Forty times a year a robot's gripper beam must be hung from the two legs of its wrist by a block that carries 104 kg and, in an emergency stop, about 300 N m fore and aft. From the middle of the beam's top face (x across, y rearward, z up), the legs' inner faces stand at x = ±146, may be rebated 2 mm, and have three 9 mm holes each at y = −37, 0 and 37, z = 10; the beam is backed by a steel plate with M8 threads at x = −107, 0 and 107, y = ±45, and 8 mm dowels at x = ±107, y = 0. When the arm overruns its upper stop, its two side plates, at x = ±129 to ±145, dip to about z = 18 near y = 57.

The block is a bridge between two legs, milled from 6061-T6. It is 296 mm long, so each end enters its leg's rebate by 2 mm. Three M8 threads in one row would let it rock; the rebate's shoulder, which bears on the block's top face, prevents that.

It is 118 mm wide, enough for screw rows 90 mm apart. The emergency moment then pulls 300 / 0.09 / 3 = 1.1 kN on each M8 screw of a row. Two 8.1 mm holes take the dowels and place the beam before the screws go in.

At full thickness the rear corners would be struck when the arm overruns, since its sides come down to 18 mm and the block stands 20 mm high. Each rear corner is therefore cut 6 mm deep over 28 by 16 mm, which leaves about 4 mm clear.

The part in CadQuery (millimetres):

```python
"""Head block."""

import cadquery as cq

GAP = 1  # between links that turn on each other
PITCH = {4: 0.7, 5: 0.8, 6: 1, 8: 1.25, 10: 1.5, 12: 1.75}
CLEAR = {4: 4.5, 5: 5.5, 6: 6.6, 8: 9, 10: 11, 12: 13.5}
UPPER_HALF = 145
BLOCK_W, BLOCK_T, BLOCK_REBATE, BLOCK_END_SCREWS = 118, 20, 2, (-37, 0, 37)
BLOCK_RELIEF = (28, 16, 6)
BLOCK_SCREWS = [(x, y) for x in (-107, 0, 107) for y in (-45, 45)]
BLOCK_DOWELS = [(-107, 0), (107, 0)]
BLOCK_DOWEL_HOLE = 8.1


def tapped(places, size, depth):
    """A blind thread; the tap drill goes three pitches deeper."""
    drill = round(size - PITCH[size] + 0.01, 1)
    return places.cboreHole(drill, size, depth, depth + 3 * PITCH[size])


half = UPPER_HALF + GAP + BLOCK_REBATE
relief = (  # room for the sides of the raised upper arm
    cq.Workplane("XY", origin=(0, 0, BLOCK_T))
    .pushPoints([(-half, BLOCK_W / 2), (half, BLOCK_W / 2)])
    .rect(2 * BLOCK_RELIEF[0], 2 * BLOCK_RELIEF[1])
    .extrude(-BLOCK_RELIEF[2])
    .edges("|Z")
    .fillet(9)
)
block = (
    cq.Workplane("XY")
    .box(2 * half, BLOCK_W, BLOCK_T, centered=(True, True, False))
    .cut(relief)
    .faces(">Z")
    .workplane(origin=(0, 0, BLOCK_T))
    .pushPoints(BLOCK_SCREWS)
    .hole(CLEAR[8])
    .faces(">Z")
    .workplane(origin=(0, 0, BLOCK_T))
    .pushPoints(BLOCK_DOWELS)
    .hole(BLOCK_DOWEL_HOLE)
)
for end in ("<X", ">X"):
    places = (
        block.faces(end)
        .workplane(origin=(0, 0, BLOCK_T / 2))
        .pushPoints([(y, 0) for y in BLOCK_END_SCREWS])
    )
    block = tapped(places, 8, 21)

result = block
```
